Before each ride, an attendant checks that the lap straps are tight. The strap adjusters sit low beside the seats, are black like everything else, and are hard to find in a dim hall. Give each one something to see and tug.

It hangs on the outer face of the adjuster, from one M4 thread, 5 mm deep. Below and outside there is free space. The attendant pulls it with two fingers, thousands of times a year, and it brushes against legs during boarding, so nothing on it may scratch. Dry indoor air. Four to a ride, 48 a year.

A flat strip is enough, if it bends without breaking and stands out. I cut it by laser from green polypropylene sheet, which survives endless flexing and needs no paint. A mould would not pay for 48 a year.

The strip is 22 mm wide and 82 long, of which 72 hang below the screw, room for two fingers. At 2 mm thickness it gives way when a leg pushes it, and an M4 × 6 screw still has 4 mm of thread in the adjuster. The corners have 6 mm radii, so nothing catches on clothes.

The screw hole is 4.5 mm, 10 mm from the upper end. A second hole of the same size lies 60 mm below it.

The part in FreeCAD (millimetres):

```python
"""Pull tag."""

import FreeCAD as App
import Part
from FreeCAD import Vector

CLEAR = {3: 3.4, 4: 4.5, 5: 5.5, 6: 6.6, 8: 9, 10: 11, 12: 13.5, 16: 17.5, 20: 22, 24: 26}  # ISO 273, medium
WEBBING_T = 2

tag = Part.makeBox(22, 82, WEBBING_T, Vector(-11, -72, 0))
corners = [e for e in tag.Edges if e.BoundBox.ZLength > WEBBING_T / 2]
tag = tag.makeFillet(6, corners)

for x, y in [(0, 0), (0, -60)]:
    tag = tag.cut(Part.makeCylinder(CLEAR[4] / 2, WEBBING_T + 2, Vector(x, y, -1)))

result = tag
Part.show(result)
```
